A small crawling robot carries its batteries in a block that also joins its front and rear halves. Design that block. Datum: the block's centre, x to the rear, y across, z up.

- It takes a flat battery holder measuring 12 mm in x, 52 in y and 47.5 in z, which slides in from -y and must stop at the far side with its terminals exposed.
- Tape round the block keeps the holder in. Cells are changed without tools.
- A 52 mm square plate bolts to each x face with four M3 screws at y, z = ±15. The front screws reach 3 mm into the block, the rear ones 5 mm. No screw may touch the holder.
- The joint carries a 240 g robot and classroom handling, and is undone now and then.
- Keep it short in x, since it adds to the robot's length.
- Ten are needed a year.

The holder sets the size, so I wrap the thinnest useful box round it: 22 mm in x and 53 mm square. It is printed in PLA, standing on its far end, so the bay rises upright and needs no support.

The x walls are 4 mm, enough for a 4 mm brass insert behind each screw; threads cut in PLA would wear when the joint is undone. The top and bottom walls are 2.5 mm.

The bay is 14 x 48 mm. Over the last millimetre it narrows to 44 mm in z, which stops the 47.5 mm holder and leaves its terminals open.

The rear screws pass 1 mm through their wall. Two ribs, 1.4 mm high, run along the bay's rear corners and hold the holder 0.4 mm clear of the tips. They start 4 mm inside the mouth and ramp up, so the holder slides onto them without catching. That leaves 0.6 mm of play in x.

The part in FreeCAD (millimetres):

```python
"""Battery sleeve. About its own middle; the holder slides in from -y."""

import FreeCAD as App
import Part
from FreeCAD import Vector

BOLT_PITCH = 30
LEAD_IN = 0.4
M3_INSERT_D = 4
SLEEVE_T, SLEEVE_SIDE, SLEEVE_R = 22, 53, 2.5
BAY_T, BAY_H = 14, 48
HOLDER_L = 52
STOP_T, STOP_LIP = SLEEVE_SIDE - HOLDER_L, 2
RIB_H = 1.4
RIB_W = 2
RIB_SETBACK = 4
RIB_Z = (BAY_H - RIB_W) / 2


def block(t, h, y, length):
    """A box t by h in x and z, centred on the y axis, that runs from y towards +y."""
    return Part.makeBox(t, length, h, Vector(-t / 2, y, -h / 2))


sleeve = block(SLEEVE_T, SLEEVE_SIDE, -SLEEVE_SIDE / 2, SLEEVE_SIDE)
sleeve = sleeve.makeFillet(SLEEVE_R, [e for e in sleeve.Edges if e.BoundBox.YLength > SLEEVE_SIDE / 2])
sleeve = sleeve.cut(block(BAY_T, BAY_H, -SLEEVE_SIDE / 2, HOLDER_L))

mouth_edges = [
    e for e in sleeve.Edges
    if e.BoundBox.YMax < -SLEEVE_SIDE / 2 + 0.01
    and abs(e.CenterOfMass.x) < BAY_T / 2 + 0.01
    and abs(e.CenterOfMass.z) < BAY_H / 2 + 0.01
]
sleeve = sleeve.makeChamfer(LEAD_IN, mouth_edges)
sleeve = sleeve.cut(block(BAY_T, BAY_H - 2 * STOP_LIP, SLEEVE_SIDE / 2 - STOP_T, STOP_T))

# ramped ribs keep the holder off the rear screws' tips
mouth, wall, crest = RIB_SETBACK - SLEEVE_SIDE / 2, BAY_T / 2, BAY_T / 2 - RIB_H
ribs = []
for z in (RIB_Z - RIB_W / 2, -RIB_Z - RIB_W / 2):
    outline = Part.makePolygon([
        Vector(wall, mouth, z),
        Vector(wall, SLEEVE_SIDE / 2, z),
        Vector(crest, SLEEVE_SIDE / 2, z),
        Vector(crest, mouth + RIB_SETBACK, z),
        Vector(wall, mouth, z),
    ])
    ribs.append(Part.Face(outline).extrude(Vector(0, 0, RIB_W)))
sleeve = sleeve.multiFuse(ribs).removeSplitter()

# an insert is melted into each hole from outside
holes = [
    Part.makeCylinder(M3_INSERT_D / 2, 2 * SLEEVE_T, Vector(-SLEEVE_T, y, z), Vector(1, 0, 0))
    for y in (-BOLT_PITCH / 2, BOLT_PITCH / 2)
    for z in (-BOLT_PITCH / 2, BOLT_PITCH / 2)
]
sleeve = sleeve.cut(holes)

result = sleeve.removeSplitter()
Part.show(result)
```
